Four legs hold up the lifting eye of an underwater vehicle; this is the front one, two a year. Take the middle of its foot plate's top face as datum. The leg ends under a level top plate, 101 mm aft, 90 mm inboard and 283 mm up. Bolt heads 13 mm wide and 8 mm high stand on the foot 21 mm ahead of and behind the datum. A ring of 8 mm rod joins the leg's outer side at height 219, and another its inner side at 84. With 5,100 N on the eye, allow for a pull of 1,100 N and up to 22 N·m of bending. Foot, top plate and rings are 316 stainless, and all of it works in sea water and ice.

A straight leg carries the pull without adding bending of its own, so this is a plain length of round bar from foot to top plate, 314 mm between the centres of its end faces. It is 316, so that it welds to its neighbours and stands the sea.

Bending sets the diameter. For 12 mm bar the section modulus is π x 12³ / 32 = 170 mm³, so 22 N·m makes 130 MPa. The pull adds 1,100 / 113 = 10 MPa. That is 140 MPa against a yield of about 205 MPa. A 10 mm bar would reach 224 MPa in bending alone.

Both ends are mitred at 25.5°, the leg's lean from upright, and the cuts are parallel. The leg then sits flat on the foot and under the top plate, and the welds have no gap to fill. At the foot there is still room for the weld between the bolt heads.

The part in CadQuery (millimetres):

```python
"""Guard leg."""

import math
import cadquery as cq

RAIL_30 = (30, 8.2, 2.5, 8.25, 5, 8.5, 4.75, 6.8)
RAIL = RAIL_30[0]
UPPER_RAIL = (122, 350)
UPPER_RAIL_TOP = UPPER_RAIL[1] + RAIL / 2
DECK_PLATE_T = 6
DECK_Z = UPPER_RAIL_TOP + DECK_PLATE_T
GUARD_X, GUARD_TOP, GUARD_CAP = 848, 672, (120, 8)
LEG_D = 12
LEG_FOOT_X = (715, 945)
LEG_SPREAD = 32
GUARD_FOOT = (60, 28, 10)
SIDES = (-1, 1)
UP = (0, 0, 1)


def rod(d, z0, z1):
    return cq.Workplane("XY", origin=(0, 0, min(z0, z1))).circle(d / 2).extrude(abs(z1 - z0))


LEG_ENDS = [
    (
        cq.Vector(x, UPPER_RAIL[0], DECK_Z + GUARD_FOOT[2]),
        cq.Vector(GUARD_X + end * LEG_SPREAD, LEG_SPREAD, GUARD_TOP - GUARD_CAP[1]),
    )
    for x, end in zip(LEG_FOOT_X, SIDES)
]  # to starboard
LEG_LEANS = [(top - low).getAngle(cq.Vector(UP)) for low, top in LEG_ENDS]  # radians


def guard_leg(k):
    """Mitred at both ends, to lie flat on its foot and under the top plate.
    The origin is the datum on the foot, but z runs up the leg's own axis; true upright leans from z toward +x by the leg's lean."""
    length = (LEG_ENDS[k][1] - LEG_ENDS[k][0]).Length
    drop = LEG_D * math.tan(LEG_LEANS[k])
    between_mitres = (
        cq.Workplane("XZ")
        .polyline([(-LEG_D, drop), (LEG_D, -drop), (LEG_D, length - drop), (-LEG_D, length + drop)])
        .close()
        .extrude(LEG_D, both=True)
    )
    return rod(LEG_D, -LEG_D, length + LEG_D).intersect(between_mitres)


result = guard_leg(0)
```
